- Carries a main isolator and a reset button, wired on the bench and fitted to a vehicle as one unit from outside.
- Origin: centre of six M4 threads in the wall behind, at x 0 and ±76, y ±29 mm.
- Isolator at (39, 0): 64 mm square front plate, 58 mm square body behind, four M4 screws on a 48 mm square, 8 mm spindle. It is made for a 2 mm panel.
- Reset button at (−38, 0): 22 mm body, 28 mm square front, nut 30 mm across corners behind.
- The wall has a 60 mm square opening behind the isolator and a 34 mm hole behind the button.
- Room: x −88 to 105, y −41 to 63.
- Turned and pressed by hand; splashes. Sealant goes between plate and wall.
- 100 a year.

Both switches clamp the panel between a front and a back half, so the plate has to be there before they are. It then drops on to the wall with the isolator's body and the button's nut passing through the openings.

The isolator sets the thickness at 2 mm. Aluminium 5052, laser cut flat, is stiff enough because six screws hold it to the wall close round both switches. The outline is 164 x 70 mm, 6 mm beyond the screw centres, which covers both openings with a band for sealant.

The isolator gets four 4.5 mm holes and a 12 mm hole for its spindle. Its body stays behind the sheet, so no large cut-out weakens the plate. The button has a 22.3 mm hole. The wall screws have 4.8 mm holes for easy alignment. The plate is tumbled, then powder coated.

CAD program (build123d, mm):

```python
"""Switch plate."""

from build123d import *

SHEET_T = 2
SWITCH_PLATE, SWITCH_PLATE_AT = (164, 70), (-18, 383)
SWITCH_PLATE_SCREWS = [(x, y) for x in (-76, 0, 76) for y in (-29, 29)]
ISOLATOR_AT = (21, 383)
ISOLATOR_HOLES = 48
RESET_AT = (-56, 383)
BUTTON_HOLE = 22.3
CLEAR = {3: 3.4, 4: 4.5, 5: 5.5, 6: 6.6, 8: 9, 10: 11}


def grid(pitch, at=(0, 0)):
    """The corners of a rectangle, or the ends of a line."""
    return [(at[0] + x, at[1] + y) for x in sorted({-pitch[0] / 2, pitch[0] / 2}) for y in sorted({-pitch[1] / 2, pitch[1] / 2})]


def holes(points, d):
    """Round holes, to be taken from a sketch."""
    with BuildSketch() as sketch:
        with Locations(*points):
            Circle(d / 2)
    return sketch.sketch


isolator, reset = [(x - SWITCH_PLATE_AT[0], y - SWITCH_PLATE_AT[1]) for x, y in (ISOLATOR_AT, RESET_AT)]
with BuildPart() as plate:
    with BuildSketch():
        RectangleRounded(*SWITCH_PLATE, 3)
        add(holes(SWITCH_PLATE_SCREWS, CLEAR[4] + 0.3), mode=Mode.SUBTRACT)
        add(holes(grid((ISOLATOR_HOLES, ISOLATOR_HOLES), isolator), CLEAR[4]), mode=Mode.SUBTRACT)
        add(holes([isolator], 12), mode=Mode.SUBTRACT)
        add(holes([reset], BUTTON_HOLE), mode=Mode.SUBTRACT)
    extrude(amount=SHEET_T)

result = plate.part
```
